Please design the housing that lets a seated wearer turn the lower leg aside. It sits on the knee's pyramid; a rotor above it carries the thigh. Datum: the centre of the knee pyramid's neck, Z up, Y back, but turned 13 degrees clockwise from the knee's own Y, seen from above. The pyramid's faces stay square to the knee.

- Below: a pyramid 11 mm high on an R25 dome, held by four M8 set screws.
- Above: a steel rotor with a 42 mm rim between z = 17.2 and 23, its axis at y = 7. A ring threaded M44 x 1 holds it down and ends at z = 27.4.
- Lock: a sprung bolt of 6.35 mm whose axis passes y = -10, z = 17.2 and rises 13 degrees toward the front. Its 8.8 mm button starts 25 mm out and moves 5 mm. An M4 screw stops the bolt.

The button must stay clear of the set screws. A stumble brings 2.5 kN and 300 N m. We build 500 a year.

Two bores 7 mm apart and a sloping bolt have to share one body, so I mill it from a block of 7075-T6, which is light and holds the M44 x 1 thread.

The outside is a bowl that grows from the receiver's mouth and shifts back with height, so it stays round the rotor. At the top it leaves 2.3 mm outside the thread. A tapering nose carries the bolt and button and blends in with a 1.7 mm radius.

The set screws are turned 13 degrees from the nose, so a key reaches all four. The receiver's cup stops at z = 12, 1 mm above the pyramid, which leaves a 5.2 mm floor under the rotor. The bolt's bore dips into that floor and leaves just under 1 mm at one spot, the thinnest in the part.

The bolt's bore is reamed from the nose, in line with the 9 mm bore for the button.

The part in build123d (millimetres):

```python
"""Offset adapter."""

import math
from bisect import bisect
from collections import namedtuple
from functools import cache
from itertools import accumulate
from build123d import *

UP = (0, 0, 1)
DOWN = (0, 0, -1)
FRONT = (0, -1, 0)
COARSE = {3: 0.5, 4: 0.7, 5: 0.8, 6: 1, 8: 1.25}
FINE = 1
POINT = 0.3  # length of a drill's point, in diameters
LEAD_SLOPE = 1 / 3
Bore = namedtuple("Bore", "at along d depth kind through sink pitch", defaults=("drill", False, 0, None))


def facing(at, way):
    """A place whose Z points along way."""
    return Plane(origin=at, z_dir=way).location


def outline(corners, plane=Plane.XY):
    """A sketch through corners (u, v); (u, v, r) is rounded by r, and (u, v, 0, r) is reached by an arc of radius r."""
    with BuildSketch(mode=Mode.PRIVATE) as sketch:
        with BuildLine():
            for a, b in zip((corners[-1], *corners), corners):
                RadiusArc(a[:2], b[:2], b[3]) if len(b) == 4 else Line(a[:2], b[:2])
        make_face()
        for u, v, radius in (c for c in corners if len(c) == 3):
            fillet(sketch.vertices().sort_by_distance((u, v, 0))[0], radius)
    return plane * sketch.sketch


def half_section(corners):
    """The sketch of a turned piece, through (radius, z)."""
    return outline(corners, Plane.XZ)


def pitch_of(bore):
    return bore.pitch or COARSE.get(bore.d, FINE)


def pilot_of(bore):
    """Diameter and depth of the hole that is drilled before tap or reamer."""
    if bore.kind == "tap":
        return round(bore.d - pitch_of(bore) + 0.01, 1), bore.depth + (0 if bore.through else 2 * pitch_of(bore))
    if bore.kind == "ream":
        return round(bore.d - (0.2 if bore.d <= 13 else 0.5), 1), bore.depth + (0 if bore.through else 0.6)
    return bore.d, bore.depth


def flat_floored(bore):
    return bore.kind == "flat" or bore.d >= 9.9 and not bore.through


def cut_bores(bores):
    """Cuts holes into the part that is being built."""
    for b in bores:
        d, depth = pilot_of(b)
        mouth = [(0, 0), (b.sink / 2, 0), (b.d / 2, (b.sink - b.d) / 2)] if b.sink else [(0, 0), (b.d / 2, 0)]
        if b.kind == "lead":
            mouth = [(0, 0), (b.d / 2 + b.depth * LEAD_SLOPE, 0)]
        pilot = [(d / 2, b.depth), (d / 2, depth)] if depth > b.depth else []
        tip = depth + (0 if b.through or flat_floored(b) else POINT * d)
        shape = Face(Wire.make_polygon([(r, 0, z) for r, z in mouth + [(b.d / 2, b.depth)] + pilot + [(0, tip)]]))
        add(facing(b.at, b.along) * Solid.revolve(shape, 360, Axis.Z), mode=Mode.SUBTRACT)


def oval(x0, x1, y0, y1, n=2.2, mid=None, draft=0):
    """A closed outline, widest at y = mid. n: 2 an ellipse, 3 full; a pair if back and front differ."""
    x, half, mid, edges = (x0 + x1) / 2, (x1 - x0) / 2, (y0 + y1) / 2 if mid is None else mid, []
    turns = [k * math.pi / 400 for k in range(401)]
    for high, power in zip((y1 - mid, y0 - mid), n if isinstance(n, tuple) else (n, n)):
        lean = math.tan(math.radians(draft)) * abs(high)
        rise = [math.sin(t) ** (2 / power) if 0 < k < 400 else 0 for k, t in enumerate(turns)]
        fine = [Vector(x + (half - lean * r) * math.copysign(abs(math.cos(t)) ** (2 / power), math.cos(t)), mid + high * r) for t, r in zip(turns, rise)]
        run = [0, *accumulate((b - a).length for a, b in zip(fine, fine[1:]))]
        spots = [(bisect(run, s := run[-1] * k / 12) - 1, s) for k in range(1, 12)]
        points = [fine[0], *(fine[i] + (fine[i + 1] - fine[i]) * ((s - run[i]) / (run[i + 1] - run[i])) for i, s in spots), fine[-1]]
        ways = [Vector(-lean, way * high).normalized() * (run[-1] / 12) for way in (1, -1)]
        edges.append(Edge.make_spline(points, ways, parameters=list(range(13)), scale=False))
    return Wire(edges)


def even(rows, count=26):
    """Rows at even steps, on curves that pass through the given ones and never overshoot them."""
    steps = [math.hypot(b[0] - a[0], max(abs(v - u) for u, v in zip(a[1:5], b[1:5]))) for a, b in zip(rows, rows[1:])]
    rates = [[(v - u) / h for u, v in zip(a, b)] for a, b, h in zip(rows, rows[1:], steps)]
    slopes = [rates[0], *([2 * p * q / (p + q) if p * q > 0 else 0 for p, q in zip(a, b)] for a, b in zip(rates, rates[1:])), rates[-1]]
    out = []
    for i in range(count):
        s, k = i * sum(steps) / (count - 1), 0
        while k < len(steps) - 1 and s > steps[k]:
            s, k = s - steps[k], k + 1
        t, h = s / steps[k], steps[k]
        out.append([(1 + 2 * t) * (1 - t) ** 2 * a + t * (1 - t) ** 2 * h * p + t * t * (3 - 2 * t) * b + t * t * (t - 1) * h * q
                    for a, b, p, q in zip(rows[k], rows[k + 1], slopes[k], slopes[k + 1])])
    return out


def inset(rows, wall):
    """The rows that lie one wall further in."""
    near = [(rows[max(k - 1, 0)], rows[min(k + 1, len(rows) - 1)]) for k in range(len(rows))]
    return [(r[0], *(r[i] + wall * math.hypot(1, (b[i] - a[i]) / (b[0] - a[0])) * (1 if i % 2 else -1) for i in range(1, 5)), *r[5:]) for r, (a, b) in zip(rows, near)]


@cache
def body(rows, wall=0):
    """A smooth solid through rows (z, x0, x1, y0, y1); with wall, the room inside it."""
    return Solid.make_loft([Pos(0, 0, r[0]) * oval(*r[1:]) for r in inset(even(rows), wall)])


DOME_R = 25
PYRAMID_D = 20
NECK = 12
FLANK = 14
DOME_DROP = math.sqrt(DOME_R ** 2 - (PYRAMID_D / 2) ** 2)
CUP_D = 26.5
CUP_DEPTH = 13
CUP_SEAT_D = 31
GRIP_Z = 6.5
GRIP_D = 8


def dome_z(d):
    return math.sqrt(DOME_R ** 2 - (d / 2) ** 2) - DOME_DROP


MOUTH = dome_z(CUP_SEAT_D)
CUP_SEAT = [(CUP_D / 2, dome_z(CUP_D)), (CUP_SEAT_D / 2, MOUTH, 0, DOME_R)]
GRIPS = [Rot(0, 0, 90 * k) * Pos(NECK / 2 + GRIP_Z * math.tan(math.radians(FLANK)), 0, GRIP_Z) * Rot(0, 90 + FLANK, 0) for k in range(4)]


def point(place, *at):
    return tuple((place * Pos(*at)).position)


def heading(place, way=UP):
    return tuple((place * Pos(*way)).position - place.position)


def grip_bores(place=Location(), reach=18):
    return [Bore(point(place * g, 0, 0, reach), heading(place * g, DOWN), GRIP_D, reach - 3, "tap", True) for g in GRIPS]


OFFSET_Y = 7
OFFSET_TOP = 27.4
NOSE_TURN = -13
NOSE_RISE = 13
SKIRT_D = 34
ROTOR_TOP = 23
ROTOR_THREAD = 44
BOLT_Z = 17.2
BOLT_D = 6.35
BOLT_SCREW_AT = 13
BOLT_SCREW_D = 4
BUTTON_D = 8.8
BUTTON_AT = 25
BUTTON_STROKE = 5
BUTTON_ROOM = 9
BOLT = Pos(0, OFFSET_Y - SKIRT_D / 2, BOLT_Z) * Rot(90 - NOSE_RISE, 0, 0)
SQUARE = Rot(0, 0, -NOSE_TURN)  # of the pyramids, from the nose
BOWL = ((MOUTH, 0, 16.8), (3, 1.2, 19.6), (10, 4, 22.2), (17, 6.4, 24), (23, OFFSET_Y, 24.7), (OFFSET_TOP, OFFSET_Y, 24.3))  # z, y, radius
NOSE = ((0, -12, 12, -12, 5.5, 2.6), (7, -10, 10, -10.5, 6.3, 2.6), (14, -7.8, 7.8, -8.2, 7, 2.5), (20, -6.5, 6.5, -6.6, 6.4, 2.3), (BUTTON_AT + 0.5, -5.8, 5.8, -5.8, 5.8, 2))  # rows along the bolt
ROTOR_ROOM = [(ROTOR_THREAD / 2, OFFSET_TOP), (ROTOR_THREAD / 2, ROTOR_TOP - 2), ((ROTOR_THREAD - FINE) / 2, ROTOR_TOP - 2), ((ROTOR_THREAD - FINE) / 2, BOLT_Z), (0, BOLT_Z), (0, OFFSET_TOP)]
NOSE_TIP = point(BOLT, 0, 0, NOSE[-1][0])
OFFSET_BORES = [Bore(NOSE_TIP, heading(BOLT, DOWN), BUTTON_D + 0.2, NOSE[-1][0] - BUTTON_AT + BUTTON_ROOM, "flat"), Bore(NOSE_TIP, heading(BOLT, DOWN), BOLT_D, NOSE[-1][0] + BUTTON_STROKE + 0.5, "ream"),
                Bore(point(BOLT, 0, 8, BOLT_SCREW_AT), heading(BOLT, FRONT), BOLT_SCREW_D, 6.5, "tap", True), *grip_bores(SQUARE, 22)]
OFFSET_CUP = [(0, CUP_DEPTH - 1), (CUP_D / 2, CUP_DEPTH - 1), *CUP_SEAT, (0, MOUTH)]

with BuildPart() as adapter:
    loft([Pos(0, y, z) * Face(Wire.make_circle(r)) for z, y, r in BOWL])
    add(BOLT * body(NOSE))
    fillet(adapter.edges(Select.NEW), 1.7)
    revolve(half_section(OFFSET_CUP), mode=Mode.SUBTRACT)
    revolve(Pos(0, OFFSET_Y) * half_section(ROTOR_ROOM), Axis((0, OFFSET_Y, 0), UP), mode=Mode.SUBTRACT)
    cut_bores(OFFSET_BORES)

result = adapter.part
```
